This leaf closes the left half of a delivery cabin's lower compartment and swings 100° outward about an upright axis at (−152, −183.5), in mm from the robot's axis, with x rearward, y to the right and heights from the floor. It continues the cabin's skin, which at 701 has a flat front at x = −181, sides at ±201 and 50 mm corners, and flares to a 250 mm radius at about 395, the front having gone 3, 11, 30 and 62% of the way at 635, 570, 500 and 440; its neighbours are a matching leaf at y = 0, a shell ending 37 from the hinge axis, a light band from 689 up, and a camera housing 92 wide that reaches down to 674 at the centre. Two steel arms offer 3 mm tabs at x = −168, with holes at y = −103.5 and −133.5 and heights 499 and 601, and pass up to 1.5 N m; 2,000 a year, indoors.

The skin curves both ways and the fixings must stay hidden, so the leaf is one ABS moulding with a 3 mm wall, drawn forward. The 3 mm are measured level: square to the skin the wall thins to about 2.5 mm at the hem near the centre line, where the front leans by about 33°.

It runs from the hem at 395 mm to 687.7 mm, 1.3 mm under the light band. Its hinge edge is an arc of 39 mm about the axis, so the 2 mm gap to the shell stays constant through the swing. It keeps 1 mm to the centre line and 2 mm to the camera housing.

Four bosses grow from the inside to the arms' tabs and take 3.5 mm thread-forming screws. The screws sit 50 and 80 mm from the axis, so the full torque, held by 8 N at the free edge 185 mm out, pulls the outer two with 8 x (185 − 50) / 30 = 36 N together. Each pilot hole stops 0.2 mm short of the wall's inner face, which leaves the wall whole in front of it. The bosses differ in length because the skin flares away from the flat plane of the tabs.

The part in build123d (millimetres):

```python
"""Lower left door."""

import math
from functools import cache
from build123d import *

X = Vector(1, 0, 0)
Z = Vector(0, 0, 1)
SIDES = (-1, 1)  # left, right
FAR = 400  # beyond the skin
WALL = 3
RIB_DRAFT = 0.55  # in pilot holes
PILOT = {2.9: 2.3, 3.5: 2.8, 4.2: 3.3}  # for thread-forming screws
WAIST_Z, WAIST = 701, (-181, 200, 201, 50, 70)
CROWN_Z, CROWN = 1020, (-188, 214, 219, 55, 75)
HEM_Z = 395
HEM_R = 250
FLARE = [(385, 1.09, 1.02), (440, 0.62, 0.9), (500, 0.3, 0.72), (570, 0.11, 0.48), (635, 0.03, 0.24), (WAIST_Z, 0, 0)]  # height, roundness of front and of sides
BAND_H = 24
BUCKLE = (92, 54, 28)
TOP_Z = 1047
DOOR_TOP = [(56, 917), (78, 934), (172, 918)]
DOOR_GAP = 2
THICK = 3
HINGE_X = -152
HINGE_Y = 183.5
HINGE_Z = (570, 820)
SEAM_R = 38
DRIVE_H = 90
TAB_X = -16
TAB_Y = -65
TAB_SCREWS = 30
TAB_HOLE_Z = 18
SPACER_L = 6.5
END_FLOAT = 0.6
LINK_Z = DRIVE_H / 2 + 1 + SPACER_L + THICK
DOOR_ARM_Z = (-DRIVE_H / 2 - 1 - END_FLOAT - THICK, LINK_Z - THICK)


def tan(degrees):
    return math.tan(math.radians(degrees))


def grid(dx, dy, centre=(0, 0)):
    """The corners of a rectangle; its two ends if one size is 0."""
    return [(centre[0] + x, centre[1] + y) for x in sorted({-dx / 2, dx / 2}) for y in sorted({-dy / 2, dy / 2})]


def block(x0=-FAR, x1=FAR, y0=-FAR, y1=FAR, z0=-FAR, z1=1200):
    return Solid.make_box(x1 - x0, y1 - y0, z1 - z0, Plane((x0, y0, z0)))


def rod(d, start, way, length, draft=0):
    """A cylinder, or a cone that widens by draft."""
    plane = Plane(start, z_dir=way)
    return Solid.make_cone(d / 2, d / 2 + length * tan(draft), length, plane) if draft else Solid.make_cylinder(d / 2, length, plane)


def outline(points, radius=0, grow=0):
    with BuildSketch() as sketch:
        turn = sum(a[0] * b[1] - a[1] * b[0] for a, b in zip(points, [*points[1:], points[0]]))
        Polygon(*(points if turn > 0 else points[::-1]), align=None)
        if grow:
            offset(amount=grow, kind=Kind.INTERSECTION)
        if radius:
            fillet(sketch.vertices(), radius + grow)
    return sketch.face()


def prism(face, start, end, plane=Plane.XY):
    return Solid.extrude(plane.offset(start) * face, plane.z_dir * (end - start))


def ruled(*sections, plane=Plane.XY):
    """A solid with straight sides through (face, height) sections."""
    return Solid.make_loft([(plane.offset(h) * face).outer_wire() for face, h in sections], ruled=True)


def cut(*solids):
    add(list(solids), mode=Mode.SUBTRACT)


def keep(solid):
    add(solid, mode=Mode.INTERSECT)


def boss(screw, seat, way, length):
    return rod(2.1 * screw, seat, way, length, 0.6)


def pilot(screw, seat, way, depth):
    return rod(PILOT[screw] + 0.1, seat, way, depth, -RIB_DRAFT)


BAND_LOW = WAIST_Z - BAND_H / 2
BAND_HIGH = WAIST_Z + BAND_H / 2


def sizes_at(z):
    return [a + (b - a) * (z - WAIST_Z) / (CROWN_Z - WAIST_Z) for a, b in zip(WAIST, CROWN)]


def plan(sizes, inset=0):
    front, rear, half, front_r, rear_r = sizes
    with BuildSketch() as sketch:
        with Locations(((front + rear) / 2, 0)):
            Rectangle(rear - front - 2 * inset, 2 * (half - inset))
        fillet(sketch.vertices().group_by(Axis.X)[0], front_r - inset)
        fillet(sketch.vertices().group_by(Axis.X)[-1], rear_r - inset)
    return sketch.face()


@cache
def chest(inset=0):
    """The skin above the waist."""
    return ruled((plan(WAIST, inset), WAIST_Z), (plan(sizes_at(TOP_Z), inset), TOP_Z))


@cache
def hips(inset=0, count=60):
    """The skin below the waist, which flares from the waist's plan to the round hem."""
    wire = plan(WAIST).outer_wire()
    start = wire.param_at_point((WAIST[1], 0, 0))
    square = sorted((wire @ ((start + k / count) % 1) for k in range(count)), key=lambda p: (math.atan2(p.Y, p.X) + 0.01) % math.tau)
    sections = []
    for z, front, sides in FLARE:
        moves = [p.normalized() * HEM_R - p for p in square]
        ring = [Vector(p.X + m.X * (front if p.X < 0 else sides), p.Y + m.Y * sides, z) for p, m in zip(square, moves)]
        ring = [p + Z.cross(ring[(k + 1) % count] - ring[k - 1]).normalized() * inset for k, p in enumerate(ring)]
        sections.append(Wire([Edge.make_spline(ring, periodic=True, parameters=list(range(count + 1)))]))
    return Solid.make_loft(sections)


def doorway(grow):
    """What lies between the two door seams, which are arcs about the hinges."""
    return block(x1=HINGE_X, y0=-HINGE_Y, y1=HINGE_Y, z0=0, z1=DOOR_TOP[1][1] + 1) - [rod(2 * (SEAM_R - grow), (HINGE_X, side * HINGE_Y, -1), Z, 1300) for side in SIDES]


def under_brow(lift):
    edge = [(-y, z + lift) for y, z in DOOR_TOP[::-1]] + [(y, z + lift) for y, z in DOOR_TOP]
    return prism(outline([*edge, (edge[-1][0], 0), (edge[0][0], 0)]), -FAR, 0, Plane.YZ)


def barrel(sizes, grow=0, z=WAIST_Z):
    half, high, end = (v / 2 + grow for v in sizes)
    with BuildSketch() as sketch:
        with BuildLine():
            for s in SIDES:
                ThreePointArc((-half, z + s * end), (0, z + s * high), (half, z + s * end))
                Line((s * half, z - end), (s * half, z + end))
        make_face()
    return sketch.face()


def hung_z(side, level):
    """A leaf's weight takes up its end float, which lies on top in the left drives."""
    return HINGE_Z[level] - END_FLOAT * (side < 0)


def door_seats(side, level):
    """Where the two arms' tabs bear; the left drives are the right ones turned over."""
    return [Vector(HINGE_X + TAB_X, side * (HINGE_Y + y), hung_z(side, level) + side * (arm + z)) for arm in DOOR_ARM_Z for y, z in grid(TAB_SCREWS, 0, (TAB_Y, TAB_HOLE_Z))]


side = -1
level = 0

body = (hips, chest)[level]
low, high = ((HEM_Z, BAND_LOW - 1.3), (BAND_HIGH + 1.3, CROWN_Z))[level]
y0, y1 = sorted((side * DOOR_GAP / 2, side * FAR))
with BuildPart() as part:
    add(doorway(-DOOR_GAP / 2) & block(y0=y0, y1=y1, z0=low, z1=high))
    keep(under_brow(0))
    cut(prism(barrel(BUCKLE, DOOR_GAP), -FAR, 0, Plane.YZ))
    keep(body())
    cut(body(WALL))
    for seat in door_seats(side, level):
        add(boss(3.5, seat, -X, 50) & body(WALL / 2))
        cut(pilot(3.5, seat, -X, seat.X - min(p.X for p, _ in body(WALL).shell().find_intersection_points(Axis(seat, -X))) - 0.2))

result = part.part
```
